People climb onto the top of the loader's bucket to clean the lamps, with muddy boots on a smooth painted box. Give them a foothold: one each side of the middle, 185 mm out, so two a year.

The box runs across the whole bucket. Its front is upright and 6 mm thick, but only flat from 30 to 58 mm below the top; above and below that it's bent away. The foothold can use that flat front, and may rise up to 25 mm above the top. Soil slides over it when the bucket fills, so it mustn't stick out forward by more than 10 mm. Allow for a person of 120 kg with all their weight on one foothold.

A toothed edge bites into a muddy sole where a flat tread would fill up. I cut it from 6 mm S355 plate and set it flat against the box's front, so soil meets only a 6 mm step.

The plate is 216 mm long, about twice the width of a boot, and 82 mm high. Its lower edge lies 66 mm below the box's top, so it covers the whole flat band and can be welded there. Six teeth, 36 mm apart and 12 mm deep, rise to 16 mm above the top. The roots between them still stand 4 mm above it, so the boot rests on teeth and not on paint.

The weight of 120 kg, about 1.2 kN, acts down in the plane of the plate, where 6 mm is ample. The lower corners are rounded to 6 mm, so the weld can run round them. Laser cutting makes the teeth at no extra work.

The model, in CadQuery:

```python
"""Bucket step. x runs along the bucket; y points up, from 30 mm below the box's top. The face at z = 6 lies against the box's front."""

import cadquery as cq

BUCKET_T = 6

teeth = [(x, 34 + 12 * (k % 2)) for k, x in enumerate(range(108, -109, -18))]

result = (
    cq.Workplane("XY")
    .polyline([(-108, -36), (108, -36), *teeth])
    .close()
    .extrude(BUCKET_T)
    .edges("|Z")
    .edges("<Y")
    .fillet(6)
)
```
